A drone's battery, 60 x 30 mm on its upper face, is strapped up against a hard plastic floor 30 mm wide, and this part lies between them to keep the pack from sliding and chafing. Four screws above the floor, on a 19 mm circle about its centre at 0, 90, 180 and 270 degrees from the long axis, must still be reached from below through holes of 5.5 mm. End stops stand 61 mm apart and reach 7 mm below the floor, the last 2 mm bevelled on the pack's side, and most of that depth must overlap the pack's ends, whose edges are rounded by 2 mm; 20 pieces are needed a year.

Rubber grips both the floor and the pack's smooth wrapping, and it gives a little under the strap. The part is flat, so one laser cut in 1 mm sheet makes it, holes included, with no tool to pay for. It is glued to the floor so that it stays put when the pack is changed.

At 1 mm thick it lets 6 of the stops' 7 mm overlap the pack. The bevel and the pack's rounded edge take 2 mm each, so flat meets flat over only 2 mm, and a thicker pad would eat into that. It is as wide as the floor, 30 mm, and 36 mm long, which leaves at least 2.7 mm of rubber between each hole and the edge. The four 5.5 mm holes match those in the floor, so the screws come out with the pad in place. The corners are rounded by 3 mm.

The part in CadQuery (millimetres):

```python
"""Battery pad."""

import cadquery as cq

SUPPORT_PCD = 19
BATTERY_PAD = (36, 30, 1)
DRIVER_HOLE = 5.5  # screws, washers and driver pass through floor and pad

result = (
    cq.Workplane("XY")
    .box(*BATTERY_PAD, centered=(True, True, False))
    .edges("|Z")
    .fillet(3)
    .pushPoints(
        [
            (SUPPORT_PCD / 2, 0),
            (0, SUPPORT_PCD / 2),
            (-SUPPORT_PCD / 2, 0),
            (0, -SUPPORT_PCD / 2),
        ]
    )
    .circle(DRIVER_HOLE / 2)
    .cutThruAll()
)
```
